Datum: middle of the servo's underside; x toward the output, z up; mm.

- Job: the middle deck of a mini servo. It locates motor, gears, sensor and board.
- Case: 36 x 15 outline, open inside to 34.1 x 13.1 above the deck and 34 x 13 below; joints at z 12.8 and 15.4, each with a 0.4 mm seal cord 0.75 mm inside the outline; M1.6 screws pass at (±15.8, ±5.3).
- Motor, x -8.7: 12 mm body, face z 13.3, 4 mm pilot, M1.6 screws at y ±4.15; its 2.94 mm pinion reaches z 15.9.
- Pin bush, x -2.55: 3 mm body, flange underside z 14.55. A 10.4 mm wheel turns there at z 14.9 to 15.8.
- Idler pin, x -9.15: 1.18 mm; its gear rests at z 18.6, with a 10.8 mm wheel from z 17.05, hollow round the pin, 3.5 mm wide up to z 18.75.
- Output bearing, x 6: bore 4, z 16.3 to 18.3, 105 N sideways.
- Potentiometer, x 6: 9.5 mm body below z 13.3, 2 mm shaft up through the bearing; ear with its upper face at z 10.5, M1.6 screw at x 12.7.
- Board: upper face z 4.9, screws at (-0.6, -4.6) and (11.2, 4.5), 1.1 mm hole for a peg at (-0.6, 4.6).
- 20,000 a year.

So many seats on one piece, 20,000 times a year, call for a moulding; PA6-GF30 gives it stiffness. One tool sets the lower ends of all the gear axes, though its core pins will need correcting after the first shots.

The floor is 1 mm thick. The idler pin stands almost over the motor pinion, so a 5.4 mm hood covers the pinion and carries the pin in a boss, 2 mm deep. The hood is cut away toward the output, where the first wheel reaches in.

The output bearing sits on a 4 mm spigot on a 5 mm post, bored 2.4 mm for the potentiometer's shaft. At the post's foot, 105 N x 3 mm / 11.6 mm³ is 27 MPa. Three 0.9 mm ribs stiffen it; the fourth side stays free for the wheel.

Pillars reach down to the board, two of them bored for its screws. Lips on both joint faces locate the case.

The model, in build123d:

```python
"""Gear deck. Only its rim shows."""

from math import radians, tan
from build123d import *

LENGTH, WIDTH, CORNER = 36, 15, 1
DECK_Z = 12.8
SEAM_Z = 15.4
WALL = 1
DRAFT = 0.6
PLAY, ROOT_FILLET = 0.05, 0.25
LIP, LIP_HEIGHT, LEAD_IN = 0.9, 0.9, 0.3  # locating lips of the case joints
SCREW_X, SCREW_Y = 15.8, 5.3
CORNERS = [(sx * SCREW_X, sy * SCREW_Y) for sx in (-1, 1) for sy in (-1, 1)]
SCREW_CLEAR = 1.8
SCREW_PILOT = 1.35
GROOVE_WIDTH = 0.5
GROOVE_DEPTH = 0.3
SEAL_INSET = 0.75
MESH_1, MESH_2, MESH_3, MESH_4 = (7, 34, 0.6, 0.04), (9, 35, 0.5, 0.03), (9, 35, 0.5, 0.02), (15, 42, 0.5, 0.03)
MODULE = 0.3
PINION_TIP = 1.4
PIN_GRIP = 0.01
GEAR_PLAY = 0.03  # of each compound gear on its pin, before the wheel is pressed on
GEAR_LEAD_IN = 0.15  # chamfers of the small pieces


def centre_distance(mesh):
    return MODULE * (mesh[0] + mesh[1]) / 2


def pinion(mesh):
    return mesh[0], mesh[2], PINION_TIP - mesh[2], mesh[3] / 2


def wheel(mesh):
    return mesh[1], -mesh[2], 1, mesh[3] / 2


def tip_d(teeth):
    count, shift, addendum, _ = teeth
    return MODULE * (count + 2 * shift + 2 * addendum)


OUTPUT_X = 6
CENTRE_X = OUTPUT_X - centre_distance(MESH_4)
IDLER_X = CENTRE_X - centre_distance(MESH_3)
MOTOR_X = CENTRE_X - centre_distance(MESH_1)
CENTRE_PIN, IDLER_PIN = (1.49, 13.8), (1.18, 10)  # diameter and length
CENTRE_BORE = CENTRE_PIN[0] + GEAR_PLAY
LOWER_BUSH_Z, IDLER_BOSS_Z = 14.85, 18.6  # the thrust faces under gears 1 and 2
BUSH_D = 3
BUSH_FLANGE = 0.3
DECK_BUSH = (CENTRE_PIN[0] - PIN_GRIP, 1.5)
IDLER_PIN_Z = 16.6
GEAR_1 = dict(z=LOWER_BUSH_Z + PLAY, pinion=pinion(MESH_2), length=3.9, bore=CENTRE_BORE,
              wheel=wheel(MESH_1), face=0.9, hub=None, recess=(0, 0), seat=(0, 0.9, 2.9))
OUTPUT_Z = 16.3
LOWER_BEARING = (4, 8, 2)
CORNER_POST = 3.5
SEAT_WALL = 0.9
BUSH_BOSS_D = 4.8
PIN_BOSS_D = 3
FLOOR_UNDER_Z, FLOOR_Z = 13.3, 14.3
HOOD_D, HOOD_Z, HOOD_ROOM_D, HOOD_ROOM_Z = 5.4, 16.8, 3.45, 16.1
HOOD_FRONT_X = CENTRE_X - tip_d(GEAR_1["wheel"]) / 2 - GEAR_LEAD_IN  # wheel 1 drops past it
POST_D, POST_BORE, RIB, RIB_Z = 5, 2.4, 0.9, 15.9
POCKET_Z, SCREW_BOSS_D, POT_CAP_Z = 11.9, 3.2, 15.3
PILLAR_D, PILLARS, PEG = 1.8, [(-0.6, 4.6), (11.8, -4.9)], (0.9, 0.7)
BOARD_SCREWS, BOARD_PILOT = [(-0.6, -4.6), (11.2, 4.5)], 6
SLEEVE_BOSS_R = 1.7
BASE_FLOOR = 0.9
END_LIP = 4
MOTOR_D = 12
MOTOR_PILOT = (4, 0.5)
MOTOR_SCREW_Y = 4.15
POT_D = 9.5
POT_HEIGHT = 3.5
POT_EAR_X = 6.7
POT_EAR = (3, 0.7)
BOARD_Z = 4.1
BOARD = 0.8
UP = (Align.CENTER, Align.CENTER, Align.MIN)


def level(z):
    return Plane.XY.offset(z)


def taper_pin(x, y, z0, z1, d, draft=DRAFT, mode=Mode.ADD):
    """A drafted boss or hole: d across at z0, narrowing toward z1."""
    height = abs(z1 - z0)
    radii = (d / 2, d / 2 - height * tan(radians(draft)))
    with Locations((x, y, min(z0, z1))):
        Cone(*(radii if z1 > z0 else radii[::-1]), height, align=UP, mode=mode)


def taper_block(x, y, z0, z1, length, width, corner=0, draft=DRAFT, mode=Mode.ADD):
    """A drafted wall, rib or pocket: length by width at z0, narrowing toward z1."""
    with BuildSketch(Plane((x, y, z0), x_dir=(1, 0, 0), z_dir=(0, 0, z1 - z0))) as plan:
        RectangleRounded(length, width, corner) if corner else Rectangle(length, width)
    extrude(plan.sketch, amount=abs(z1 - z0), taper=draft, mode=mode)


def side_profile(top_line, bottom_z, blend=0):
    """The side view under a line of (x, z) points, whose creases may be blended."""
    with BuildSketch(Plane.XZ) as side:
        Polygon((top_line[0][0], bottom_z), (top_line[-1][0], bottom_z), *top_line[::-1], align=None)
        if blend:
            fillet(side.vertices().filter_by_position(Axis.X, top_line[1][0] - PLAY, top_line[-2][0] + PLAY), blend)
    return side.sketch


def gasket_course(grow=0):
    """The middle line of the case seals, or a line so far outside it."""
    with BuildSketch() as course:
        RectangleRounded(LENGTH + 2 * (grow - SEAL_INSET), WIDTH + 2 * (grow - SEAL_INSET), SEAL_INSET + grow)
    return course.sketch


def seal_groove(z, way):
    """Cuts the groove of a case seal into the face at z, going up (1) or down (-1)."""
    with BuildSketch(level(z)) as band:
        add(gasket_course(GROOVE_WIDTH / 2))
        add(gasket_course(-GROOVE_WIDTH / 2), mode=Mode.SUBTRACT)
    extrude(band.sketch, amount=GROOVE_DEPTH, dir=(0, 0, way), mode=Mode.SUBTRACT)


def locating_lip(x, y, root_z, face_z, way, length, width):
    """A lip that stands LIP_HEIGHT beyond a joint face, with a lead-in on its outer edge."""
    with BuildPart() as lip:
        taper_block(x, y, root_z, face_z + way * LIP_HEIGHT, length, width)
        tip = lip.faces().sort_by(Axis.Z)[-1 if way > 0 else 0]
        outward = (1, 0, 0) if width > length else (0, 1, 0)
        chamfer(tip.edges().sort_by(Axis((0, 0, 0), outward))[-1 if (x if width > length else y) > 0 else 0], LEAD_IN)
    return lip.part


def open_hood_front():
    """Cuts the hood away on the side where wheel 1 reaches the motor pinion."""
    taper_block(HOOD_FRONT_X + HOOD_D / 2 - PLAY, 0, IDLER_BOSS_Z, FLOOR_Z, HOOD_D, 2 * HOOD_D, mode=Mode.SUBTRACT)


def post_rib(reach):
    """A gusset along +x, from the bearing post down to the deck's rim."""
    with BuildPart() as rib:
        taper_block(0, 0, FLOOR_Z, OUTPUT_Z, LENGTH, RIB)
        extrude(side_profile([(0, RIB_Z), (POST_D / 2 - 0.3, RIB_Z), (reach, SEAM_Z)], FLOOR_Z), amount=RIB, both=True, mode=Mode.INTERSECT)
    return rib.part


lip_y, lip_x = WIDTH / 2 - WALL - LIP / 2, LENGTH / 2 - WALL - LIP / 2
tray_length, tray_width = LENGTH - 2 * (WALL + LIP), WIDTH - 2 * (WALL + LIP)
pot_screw_x, pot_ear_z = OUTPUT_X + POT_EAR_X, FLOOR_UNDER_Z - POT_HEIGHT + POT_EAR[1]
with BuildPart() as tray:
    taper_block(0, 0, SEAM_Z, FLOOR_Z, tray_length, tray_width)
    taper_block(0, 0, DECK_Z, FLOOR_UNDER_Z, tray_length, tray_width)
    taper_pin(MOTOR_X, 0, DECK_Z, FLOOR_UNDER_Z, MOTOR_D + 0.2)
    with Locations(*[(x, y, DECK_Z) for x, y in CORNERS]):
        Cylinder(SLEEVE_BOSS_R, SEAM_Z - DECK_Z, align=UP, mode=Mode.SUBTRACT)
    fillet(tray.edges().filter_by_position(Axis.Z, FLOOR_UNDER_Z - 0.01, FLOOR_Z + 0.01), ROOT_FILLET)
with BuildPart() as hood:
    taper_pin(MOTOR_X, 0, FLOOR_Z, HOOD_Z, HOOD_D)
    taper_pin(IDLER_X, 0, HOOD_Z, IDLER_BOSS_Z, PIN_BOSS_D)
    open_hood_front()
with BuildPart() as spigot:
    with Locations((OUTPUT_X, 0, OUTPUT_Z)):
        Cylinder(LOWER_BEARING[0] / 2, LOWER_BEARING[2] - PLAY, align=UP)
    chamfer(spigot.edges().group_by(Axis.Z)[-1], 0.2)
with BuildPart() as pocket:
    taper_pin(OUTPUT_X, 0, FLOOR_UNDER_Z, POCKET_Z, POT_D + 2 * SEAT_WALL)
    taper_block(OUTPUT_X, 0, FLOOR_UNDER_Z, POCKET_Z, END_LIP, tray_width + 0.2)
    taper_pin(pot_screw_x, 0, FLOOR_UNDER_Z, pot_ear_z, SCREW_BOSS_D)
    taper_pin(OUTPUT_X, 0, pot_ear_z, FLOOR_UNDER_Z, POT_D + 2 * PLAY, mode=Mode.SUBTRACT)
with BuildPart() as deck:
    taper_block(0, 0, DECK_Z, SEAM_Z, LENGTH, WIDTH, CORNER)
    add(tray.part, mode=Mode.SUBTRACT)
    seal_groove(SEAM_Z, -1)
    seal_groove(DECK_Z, 1)
    # Lips into the cover above and the sleeve below
    for side in (-1, 1):
        add(locating_lip(0, side * lip_y, SEAM_Z, SEAM_Z, 1, 2 * SCREW_X - CORNER_POST - 1.8, LIP))
        add(locating_lip(side * lip_x, 0, SEAM_Z, SEAM_Z, 1, LIP, 2 * SCREW_Y - CORNER_POST - 1.8))
        add(locating_lip(OUTPUT_X, side * (lip_y - PLAY / 2), DECK_Z, DECK_Z, -1, END_LIP, LIP - PLAY))
        add(locating_lip(side * (lip_x - PLAY / 2), 0, DECK_Z, DECK_Z, -1, LIP - PLAY, END_LIP))
    # Hood over the motor pinion; the idler pin's boss on it reaches up into wheel 2
    add(hood.part)
    taper_pin(MOTOR_X, 0, FLOOR_UNDER_Z, HOOD_ROOM_Z, HOOD_ROOM_D, mode=Mode.SUBTRACT)
    # The motor's pilot is a push fit, and sets the first mesh
    with Locations((MOTOR_X, 0, FLOOR_UNDER_Z)):
        Cylinder(MOTOR_PILOT[0] / 2, MOTOR_PILOT[1] + 2 * PLAY, align=UP, mode=Mode.SUBTRACT)
    with Locations((IDLER_X, 0, IDLER_PIN_Z)):
        Cylinder((IDLER_PIN[0] - PIN_GRIP) / 2, IDLER_BOSS_Z - IDLER_PIN_Z, align=UP, mode=Mode.SUBTRACT)
    taper_pin(IDLER_X, 0, IDLER_BOSS_Z, IDLER_BOSS_Z - LEAD_IN, IDLER_PIN[0] + 2 * GEAR_LEAD_IN, 45, Mode.SUBTRACT)
    # Seat of the lower bush
    taper_pin(CENTRE_X, 0, FLOOR_Z, LOWER_BUSH_Z - BUSH_FLANGE, BUSH_BOSS_D)
    with Locations((CENTRE_X, 0, FLOOR_UNDER_Z)):
        Cylinder(BUSH_D / 2, DECK_BUSH[1], align=UP, mode=Mode.SUBTRACT)
    # Post of the lower bearing, ribbed against the tooth force
    taper_pin(OUTPUT_X, 0, FLOOR_Z, OUTPUT_Z, POST_D)
    for angle, reach in ((90, tray_width / 2), (-90, tray_width / 2), (0, tray_length / 2 - OUTPUT_X)):
        add(post_rib(reach + 0.1).moved(Pos(OUTPUT_X, 0) * Rot(0, 0, angle)))
    add(spigot.part)
    taper_pin(OUTPUT_X, 0, FLOOR_UNDER_Z, OUTPUT_Z + LOWER_BEARING[2], POST_BORE, mode=Mode.SUBTRACT)
    # Pocket and screw boss of the potentiometer
    add(pocket.part)
    taper_pin(pot_screw_x, 0, FLOOR_Z, POT_CAP_Z, SCREW_BOSS_D)
    taper_pin(pot_screw_x, 0, pot_ear_z, POT_CAP_Z - BASE_FLOOR, SCREW_PILOT, mode=Mode.SUBTRACT)
    # Pillars that the board lies against: two take its screws, and one has a peg
    board_top = BOARD_Z + BOARD
    for x, y in BOARD_SCREWS:
        taper_pin(x, y, FLOOR_UNDER_Z, board_top, SCREW_BOSS_D)
        taper_pin(x, y, board_top, board_top + BOARD_PILOT, SCREW_PILOT, mode=Mode.SUBTRACT)
        taper_pin(x, y, board_top, board_top + LEAD_IN, SCREW_CLEAR, 45, Mode.SUBTRACT)
    for x, y in PILLARS:
        taper_pin(x, y, FLOOR_UNDER_Z, board_top, PILLAR_D)
    taper_pin(*PILLARS[0], board_top, board_top - PEG[1], PEG[0], 5)
    with Locations(*[(x, y, DECK_Z) for x, y in CORNERS + [(MOTOR_X, -MOTOR_SCREW_Y), (MOTOR_X, MOTOR_SCREW_Y)]]):
        Cylinder(SCREW_CLEAR / 2, SEAM_Z - DECK_Z, align=UP, mode=Mode.SUBTRACT)

result = deck.part
```
